The pressure tube of a forklift's tilt cylinder. Distances are from its closed end.

- Base cap, S355: a 69.9 mm spigot enters 20 mm, and an 86 mm rim meets the end. This joint is never opened.
- Gland: M75x1.5 male thread from 256 to 271 mm, flange seated at 275 mm. Its O-ring seals on a 70 H8 bore from 236 to 242 mm.
- Piston, put in from the gland's end: its seal works between 52 and 212 mm, its wear ring between 37 and 203 mm.
- Two S355 port bosses stand on the outside, centred at 29 and 220 mm. Seen from the gland's end, the second is a quarter turn clockwise from the first. Each needs an oil way of at least 5 mm.
- 180 bar working, 270 bar proof; 69.3 kN along the tube when the piston stops on the gland.
- Outside diameter: 100 mm at most.
- 2,000 a year.

Cap and bosses stay on for good, so the barrel is weldable S355: drawn tube, 82.55 mm outside, turned at both ends. It is honed after the bosses are welded and drilled, while both ends are still open.

The closed end has a 5 mm bevel. The root pass melts through the rest of the wall onto the cap's spigot.

At the other end the M75x1.5 thread is larger than the bore, so the piston's rings pass it. The relief behind it has an R8 root, which spares the thinned wall a sharp corner, and 20° flanks, of which the inner one leads the seals in.

Both oil ways are 6 mm. The piston seal passes the one at 220 mm during assembly, so that hole opens into an undercut of 71.2 mm diameter, 7 mm wide at its floor. The wall is thinnest there under pressure: 184 MPa of hoop stress at 270 bar, against a yield of 355 MPa. The hole's edge sees about 2.5 times as much, some 460 MPa, so a little steel yields there at the first proof test. At 180 bar the edge sees about 310 MPa, below yield.

The model, in CadQuery:

```python
"""Barrel."""

import math
import cadquery as cq

BORE = 70
EDGE = 0.5  # broken edges
LEAD_ANGLE = 20
LEAD_SLOPE = math.tan(math.radians(LEAD_ANGLE))
BARREL_X, BARREL_L, BARREL_OD = 35, 275, 82.55
WELD_BEVEL = 5  # the root pass melts through the rest of the wall, onto the cap's spigot
MOUTH_D = 75
RELIEF_D, RELIEF_R, RELIEF_AT = 75.1, 8, 21.5  # round-bottomed, behind that thread; its far flank leads the seals into the bore
UNDERCUT_D, UNDERCUT_W = 71.2, 7  # keeps the piston seal off the rod port's hole on its way in
OIL_WAY = 6  # under each port
BASE_PORT_X = 64
ROD_PORT_X = 255


def half_section(*corners):
    """Half a section through the axis, from (diameter, z) corners."""
    return cq.Workplane("XZ").polyline([(d / 2, z) for d, z in corners]).close()


def relief_reach(d):
    """How far from its root a flank of the barrel's thread relief has this diameter."""
    return (RELIEF_D - d) / 2 / LEAD_SLOPE + RELIEF_R * math.tan(math.radians(LEAD_ANGLE / 2))


def undercut_reach(d):
    """How far from the rod port's axis a flank of its undercut has this diameter."""
    return (UNDERCUT_D - d) / 2 / LEAD_SLOPE + UNDERCUT_W / 2


relief, port = BARREL_L - RELIEF_AT, ROD_PORT_X - BARREL_X

wall = half_section(
    (BORE + 2 * EDGE, 0),
    (BARREL_OD - 2 * WELD_BEVEL, 0),
    (BARREL_OD, WELD_BEVEL),
    (BARREL_OD, BARREL_L - EDGE),
    (BARREL_OD - 2 * EDGE, BARREL_L),
    (MOUTH_D + 2 * EDGE, BARREL_L),
    (MOUTH_D, BARREL_L - EDGE),
    (MOUTH_D, relief),
    (BORE, relief),
    (BORE, EDGE),
).revolve(360, (0, 0, 0), (0, 1, 0))

# The relief's round bottom runs into its flanks at these offsets from the root
round_depth = RELIEF_R * (1 - math.cos(math.radians(LEAD_ANGLE)))
round_reach = RELIEF_R * math.sin(math.radians(LEAD_ANGLE))
vee = (
    cq.Workplane("XZ")
    .moveTo(0, relief - relief_reach(0))
    .lineTo(RELIEF_D / 2 - round_depth, relief - round_reach)
    .threePointArc((RELIEF_D / 2, relief), (RELIEF_D / 2 - round_depth, relief + round_reach))
    .lineTo(0, relief + relief_reach(0))
    .close()
    .revolve(360, (0, 0, 0), (0, 1, 0))
)

undercut = half_section(
    *[(d, port + side * undercut_reach(d)) for d, side in ((0, -1), (UNDERCUT_D, -1), (UNDERCUT_D, 1), (0, 1))]
).revolve(360, (0, 0, 0), (0, 1, 0))

base_way = cq.Workplane("XZ", origin=(0, 0, BASE_PORT_X - BARREL_X)).circle(OIL_WAY / 2).extrude(-BARREL_OD)
rod_way = cq.Workplane("YZ", origin=(0, 0, port)).circle(OIL_WAY / 2).extrude(BARREL_OD)

result = wall.cut(vee).cut(undercut).cut(base_way).cut(rod_way)
```
